Closes the end of a conveyor roller and joins its tube to its shaft.

- Tube: steel, 130 mm outside, 4 mm wall, sawn square. The bore varies a little from batch to batch.
- Shaft: bright bar, 35 mm h9, right through the roller.
- Side frame: 18 mm beyond the tube's end.
- Container's guide, on top of the frame: 10 mm beyond the tube's end, and down to 8 mm below the roller's top.
- Bearing: its middle is 52 mm beyond the tube's end.
- Chain, at one end only: a level pull of up to 6.55 kN, 62 mm outside the bearing's middle.
- Load: 7.85 kN radial at each end with a whole container on the roller; up to 300 Nm from shaft to tube.
- The tube must run true to the shaft.
- All three parts are joined for good, and the closed roller must not trap hot gas meanwhile.
- 350 a year.

Running true depends on two diameters being concentric: the spigot in the tube and the bore on the shaft. Both are turned in one chucking from a slug of S235.

The spigot is 12 mm deep and 0.1 mm under the tube's bore, 121.9 mm nominal, and is cut to suit each batch of tube. The bore is 35.05 mm, an easy slide on h9 bar. At 15 mm total thickness the radial load by itself presses it with only 7,850 / (35 x 15) = 15 MPa.

The bearing's middle lies 49 mm outside the disc, and the tube is far stiffer than the shaft. So the disc also takes up to 7,850 x 49 = 385,000 Nmm, or 385 Nm, of bending from the load. At the driven end the chain adds up to 6,550 x 62 = 406,000 Nmm, square to the load's, which makes √(385² + 406²) = 560 Nm. It reverses at every half turn. The weld round the shaft must carry it: a fillet with a 5 mm throat sees 560,000 / (π x 35² x 5 / 4) = 116 MPa, and 16 MPa from the load alone with the container spread over five rollers.

A 3 mm flange stops on the tube's end and fixes the depth without measuring. It is 126 mm across, so 2 mm of the tube's wall stays bare all round as a seat for the weld. The flange leaves 15 mm to the frame and 7 mm to the guide.

Two 10 mm holes on a 100 mm circle let the gas out during welding. Small chamfers lead the spigot in.

The part in CadQuery (millimetres):

```python
"""Roller disc. Spigot and bore are cut in one chucking, so it centres the tube on the shaft; its flange stops on the tube's end."""

import cadquery as cq

ROLLER_D = 130
ROLLER_WALL = 4
SHAFT_D = 35
DISC_SPIGOT = 12
DISC_FLANGE = 3

DISC_R, DISC_BORE = ROLLER_D / 2 - ROLLER_WALL - 0.05, SHAFT_D / 2 + 0.025  # the spigot is turned 0.1 under the bore of each batch of tube
DISC = [(DISC_BORE + 0.5, -DISC_SPIGOT), (DISC_R - 1, -DISC_SPIGOT), (DISC_R, 1 - DISC_SPIGOT), (DISC_R, 0), (ROLLER_D / 2 - 2, 0), (ROLLER_D / 2 - 2, DISC_FLANGE),
        (DISC_BORE, DISC_FLANGE), (DISC_BORE, 0.5 - DISC_SPIGOT)]

result = (
    cq.Workplane("XZ")
    .polyline(DISC)
    .close()
    .revolve(360, (0, 0), (0, 1))
    .faces(">Z")
    .workplane(origin=(0, 0, DISC_FLANGE))
    .polarArray(100 / 2, 0, 360, 2)
    .hole(10)  # vents for welding
)
```
